- Moves two lenses together along the beams of a stereo microscope to change its magnification: 10 mm each way from mid-travel, at 2.5 mm/s.
- Datum: the midpoint between the beams, at the carriage's underside in mid-travel. x runs across the beams' common plane, y along it.
- Lenses: 18 mm across, 5 mm thick, at (0, ±12), put in from above.
- Two fixed steel rods, 6 mm, at (−39, ±34).
- Drive screw M5 × 0.8 at (−57, −12). A second M5 screw at (−57, 12) must pass freely.
- Room: above the lenses another carriage comes down to 19 mm; near the rods it is free up to 33 mm, save for the upper end stop. Round the datum, stay within 30 mm on the lens side.
- End stops: upward, a collar 10 mm across on the rod at (−39, −34), with its underside at 18 mm; downward, a fixed plate with its top at −10 mm.
- The lenses must not tilt or jam. Dry, closed housing.
- 300 a year.

The screw pulls 49 mm away from a guide rod, so jamming decides the shape. At a friction of 0.15, that of greased brass on steel, a guide must be longer than 2 × 0.15 × 49 = 15 mm. The plate may only be 9 mm thick under the next carriage and 8 mm under the stop collar, and 8 mm alone would jam. I therefore add a sleeve, 13 mm long, round the rod at (−39, 34), where there is height. That gives 21 mm of guide, enough up to a friction of 21 / (2 × 49) = 0.21. Dry brass on steel has about 0.35 and would need 34 mm, so the rods must get a thin film of instrument grease that doesn't creep onto the lenses.

The second rod runs in a slot that points at the first. It stops the carriage from turning, and small errors in the rods' spacing can't bind it.

Brass C360 slides on steel rods and makes a good nut, so the M5 thread is cut straight into the plate: 8 mm, or ten turns, with no separate nut to align. The other screw passes a 7 mm hole.

Each lens lies in an 18.1 mm bore on a lip 2 mm thick. It is glued in, since the microscope's head inclines past the horizontal. The whole piece is milled from plate, and both lens seats and the guide hole share one datum.

CAD program (build123d, mm):

```python
"""Zoom carriage. The brief's datum lies at (101, 0, 0) here; the axes point the same way."""

import math
from build123d import *

CUT = Mode.SUBTRACT


def polar(origin, r, angle):
    return origin[0] + r * math.cos(math.radians(angle)), origin[1] + r * math.sin(math.radians(angle))


def on(place, points, z=0, flip=False):
    """Places at these points of a face at height z; flipped, their z points the other way."""
    return [place * Pos(x, y, z) * Rot(180 * flip, 0, 0) for x, y in points]


WORLD = Location()


def belt(circles, inset=0):
    """The outline of a belt round circles (x, y, r), taken counter-clockwise; a negative r is a hollow."""
    circles = [(x, y, r - inset) for x, y, r in circles]
    pairs = list(zip(circles, [*circles[1:], circles[0]]))
    angles = [math.degrees(math.atan2(b[1] - a[1], b[0] - a[0]) - math.acos((a[2] - b[2]) / math.dist(a[:2], b[:2]))) for a, b in pairs]
    edges = []
    for k, (a, b) in enumerate(pairs):
        came, goes = angles[k - 1], angles[k]
        sweep = (goes - came) % 360 if a[2] > 0 else -((came - goes) % 360)
        edges.append(Edge.make_three_point_arc(*(polar(a, a[2], came + sweep * t) for t in (0, 0.5, 1))))
        edges.append(Edge.make_line(polar(a, a[2], goes), polar(b, b[2], goes)))
    return Face(Wire(edges))


def slot(a, b, width):
    return belt([(*a, width / 2), (*b, width / 2)])


def prism(sketch, z0, z1, mode=Mode.ADD, taper=0, plane=Plane.XY):
    """Extrudes a sketch from z0 to z1 of a plane; it narrows by taper on its way."""
    for face in sketch.faces():
        if (face.normal_at().Z > 0) != (z1 > z0):
            face = Face(face.wrapped.Complemented())
        face = plane.offset(z0) * face
        solid = extrude(face, abs(z1 - z0), dir=face.normal_at(), taper=taper, mode=mode)
    return solid


def revolved(profile):
    """A solid of revolution about z through corners (d, z); (d, z, c) has a chamfer c, or a radius -c."""
    corners, edges = [Vector(p[0] / 2, 0, p[1]) for p in profile], []
    breaks = []
    for k, (p, here) in enumerate(zip(profile, corners)):
        size = p[2] if len(p) > 2 else 0
        back, ahead = (corners[k - 1] - here).normalized(), (corners[(k + 1) % len(corners)] - here).normalized()
        half = math.radians(back.get_angle(ahead) / 2)
        leg = size if size >= 0 else -size / math.tan(half)
        breaks.append((here + back * leg, here + ahead * leg))
        if size > 0:
            edges.append(Edge.make_line(*breaks[-1]))
        elif size < 0:
            edges.append(Edge.make_three_point_arc(breaks[-1][0], here + (back + ahead).normalized() * (-size / math.sin(half) + size), breaks[-1][1]))
    edges += [Edge.make_line(a[1], b[0]) for a, b in zip(breaks, [*breaks[1:], breaks[0]]) if (a[1] - b[0]).length > 1e-6]
    return Solid.revolve(Face(Wire(edges)), 360, Axis.Z)


def turn(profile, places=(WORLD,), mode=Mode.ADD):
    """Revolves a profile, and adds or cuts it at each place."""
    solid = revolved(profile)
    add([solid.moved(place) for place in places], mode=mode)


def boss(points, d, z0, z1, mode=Mode.ADD, taper=0, place=WORLD):
    """Cylinders from z0 to z1 that narrow by taper on their way."""
    end = d - 2 * abs(z1 - z0) * math.tan(math.radians(taper))
    turn([(0, z0), (d, z0), (end, z1), (0, z1)], on(place, points), mode)


def bore(points, d, z0, z1, place=WORLD):
    boss(points, d, z0, z1, CUT, place=place)


OPTIC_X = 101
BEAM_Y = 12
LENS_RODS, LENS_MOTORS = [(62, -34), (62, 34)], [(44, -12), (44, 12)]
LENS_PLATE = 8
LENS_SLEEVE = 13
STEREO = [(OPTIC_X, -BEAM_Y), (OPTIC_X, BEAM_Y)]


def lens_seats(points, d, top):
    bore(points, d + 0.1, 2, top)
    bore(points, d - 2, 0, 2)


def guide_holes(rods, z0, z1):
    """The second rod guides the sleeve. The first runs in a slot that points at it, and only keeps the carriage from turning."""
    first, toward = Vector(*rods[0]), (Vector(*rods[1]) - Vector(*rods[0])).normalized()
    bore(rods[1:], 6.03, z0, z1)
    prism(slot(*(tuple(first + side * toward)[:2] for side in (1, -1)), 6.05), z0, z1, CUT)


nut = 0
lenses = STEREO
d = 18
reach = 26

with BuildPart() as carriage:
    prism(belt([(OPTIC_X, 0, reach), (*LENS_RODS[1], 8), (*LENS_MOTORS[1], 8), (*LENS_MOTORS[0], 8), (*LENS_RODS[0], 8)]), 0, LENS_PLATE)
    boss(LENS_RODS[1:], 13, LENS_PLATE, LENS_PLATE + LENS_SLEEVE)
    guide_holes(LENS_RODS, 0, LENS_PLATE + LENS_SLEEVE)
    bore([LENS_MOTORS[nut]], 5, 0, LENS_PLATE)
    bore([LENS_MOTORS[1 - nut]], 7, 0, LENS_PLATE)
    lens_seats(lenses, d, LENS_PLATE)

result = carriage.part
```
